Four million of these are needed a year: the rolling elements, twenty to a bearing, of a greased truck hub. Distances are from the apex on the bearing axis where both raceways meet, the inner at 8.5° and the outer at 11°. Both raceways are crowned, dropping 7 microns at their ends. On the inner ring, a guiding rib stands at 221 mm, its face square to an 8.9° line, and a low rib at 197.2 mm. An undercut at the guiding rib's foot takes 1.3 mm of the raceway and 1.1 mm of the rib. A cage window from 197.3 to 221.2 mm, 8.1 to 9.0 mm wide, surrounds the element about 2.1 mm outside its axis. The worst-placed one carries 3.1 kN across its axis and 0.14 kN against the guiding rib, while the rings may tilt by 1 mrad.

The raceways fix the taper: half of 11 − 8.5 is 1.25°, which gives 9.6 mm across at the large end. A length of 23.5 mm leaves 0.3 mm between the ribs, so the small end runs clear.

The large end slides on the guiding rib. It is ground to a sphere of 210 mm radius, a little less than the 221 mm to the apex, so it touches about 1.7 mm above the raceway, beyond the undercut, and lets grease in around the contact. The flank is crowned 5 microns, which together with the raceways' 7 keeps tilt off its edges: shared between the two rings, 1 mrad takes up about 6 microns at each end.

At four million a year, cold heading in a tapered die beats turning. The taper serves as draft, and the 0.9 mm corners suit a die that doesn't fill sharp. The punch leaves a recess 4 mm across and 0.4 mm deep in the large end, inside the circle that touches the rib. The steel is 100Cr6, hardened, then ground on flank and large end.

The part in CadQuery (millimetres):

```python
"""Roller. The origin is the middle of its large end, 221 mm from the apex; Z runs along its axis towards the apex."""

from math import hypot, radians, tan
import cadquery as cq

CUP_ANGLE = 11
CONE_ANGLE = 8.5
SLANT = 221  # from the apex to the rollers' large ends
ROLLER_CROWN = 0.005
ROLLER_ANGLE = (CUP_ANGLE - CONE_ANGLE) / 2
ROLLER_LENGTH = 23.5
ROLLER_CORNER = 0.9
END_SPHERE = 0.95 * SLANT
RECESS, RECESS_DEPTH = 4, 0.4  # in the large end


def crowned(start, end, crown):
    """The ends and the middle of a rolling face; its ends drop to the right of the line from start to end."""
    (x0, y0), (x1, y1) = start, end
    length = hypot(x1 - x0, y1 - y0)
    dx, dy = crown * (y1 - y0) / length, -crown * (x1 - x0) / length
    return (x0 + dx, y0 + dy), ((x0 + x1) / 2, (y0 + y1) / 2), (x1 + dx, y1 + dy)


def roller_radius(z):
    return (SLANT - z) * tan(radians(ROLLER_ANGLE))


def roller_end(r):
    """The spherical large end at radius r."""
    return r, r**2 / (2 * END_SPHERE)


ROLLER_FLANK = crowned((roller_radius(ROLLER_LENGTH), ROLLER_LENGTH), roller_end(roller_radius(0)), ROLLER_CROWN)

small, middle, large = ROLLER_FLANK
section = (
    cq.Sketch()
    .arc((0.0, 0.0), roller_end(large[0] / 2), large)
    .arc(large, middle, small)
    .segment(small, (0.0, ROLLER_LENGTH))
    .segment((0.0, ROLLER_LENGTH), (0.0, 0.0))
    .assemble()
    .vertices("not <X")
    .fillet(ROLLER_CORNER)
    .reset()
)

roller = (
    cq.Workplane("XZ")
    .placeSketch(section)
    .revolve(360, (0, 0, 0), (0, 1, 0))
    .cut(cq.Workplane(obj=cq.Solid.makeCone(RECESS / 2, RECESS / 2 - RECESS_DEPTH, RECESS_DEPTH)))
)

result = roller
```
